Needed: 200,000 shafts a year for the fan of a hand-cranked blower, running at 2,900 rpm in greased plastic bores, sometimes damp.

Along Z, from the tail to the drive end:
- Tail bearing: 2.1 mm bore, from Z -16.5 (closed) to Z -9.5, with a funnel at its mouth.
- Fan hub: plastic, 1.99 mm bore, Z -8.1 to -0.6. It slides on from the tail and must be stopped at Z -0.6. The hollow above it is 7.7 mm wide.
- Main bearing: 2.1 mm bore, Z 0.5 to 7.1. The drive end is pushed through it from the fan's side.
- Pinion: plastic, pressed on afterwards. Its blind 1.79 mm bore runs from Z 7.4 to 12.4.

The rotor should float 0.3 mm each way. In a jam the pinion takes 25 N sideways at Z 9.6, and 58 N mm of torque must pass to the fan.

Two plastic parts must grip a thin shaft, and one end has to pass a 2.1 mm bearing first. So the shaft is 2 mm wire, 28 mm long, stepped to 1.8 mm over its last 5 mm. A knurl with 0.05 mm crests makes that end 1.9 mm across, which still passes the bore. On the full 2 mm it would be 2.1 mm and scrape.

A 4 mm collar, 0.8 mm thick, stops the fan's hub at Z -0.6. Its other face, at Z 0.2, takes the thrust 0.3 mm from the main bearing. The drive end bottoms in the pinion, which sets the float on the other side without a gauge.

At the step, 25 N × 2.2 mm gives 55 N mm, or about 96 MPa in 1.8 mm wire. The 58 N mm of torque adds 51 MPa of shear there, which makes about 130 MPa together. Stainless 304 carries that and doesn't rust in the bores. The collar and the step are headed and the knurls rolled, with no turning. Both ends are chamfered to enter the bores.

CAD program (OpenSCAD, mm):

```openscad
// Fan shaft. Knurled under the impeller's hub and under the pinion; the knurls are drawn smooth.
//
// Z 0 here is the tail end, which lies at Z -15.6 in the blower.

$fn = 96;

FLOAT = 0.3;
WHEEL_Z = 7.4;
SHAFT_D = 2;
SHAFT_L = 28;
MAIN_Z = 0.5;
SHAFT_COLLAR_D = 4;  // stops the impeller and takes the thrust
SHAFT_COLLAR_W = 0.8;
PINION_SEAT_D = 1.8;
PINION_SEAT_L = 5;
FAN_HUB_Z = MAIN_Z - FLOAT - SHAFT_COLLAR_W;
SHAFT_Z = WHEEL_Z + PINION_SEAT_L - SHAFT_L;

// A plain cylinder from z0 to z1.
module rod(d, z0, z1) {
    translate([0, 0, z0])
        cylinder(d = d, h = z1 - z0);
}

// A rod from z 0, chamfered at both ends.
module steel_pin(d, length) {
    chamfer = d / 10;
    hull() {
        rod(d - 2 * chamfer, 0, length);
        rod(d, chamfer, length - chamfer);
    }
}

collar = FAN_HUB_Z - SHAFT_Z;

union() {
    steel_pin(SHAFT_D, SHAFT_L - PINION_SEAT_L);
    steel_pin(PINION_SEAT_D, SHAFT_L);
    rod(SHAFT_COLLAR_D, collar, collar + SHAFT_COLLAR_W);
}
```
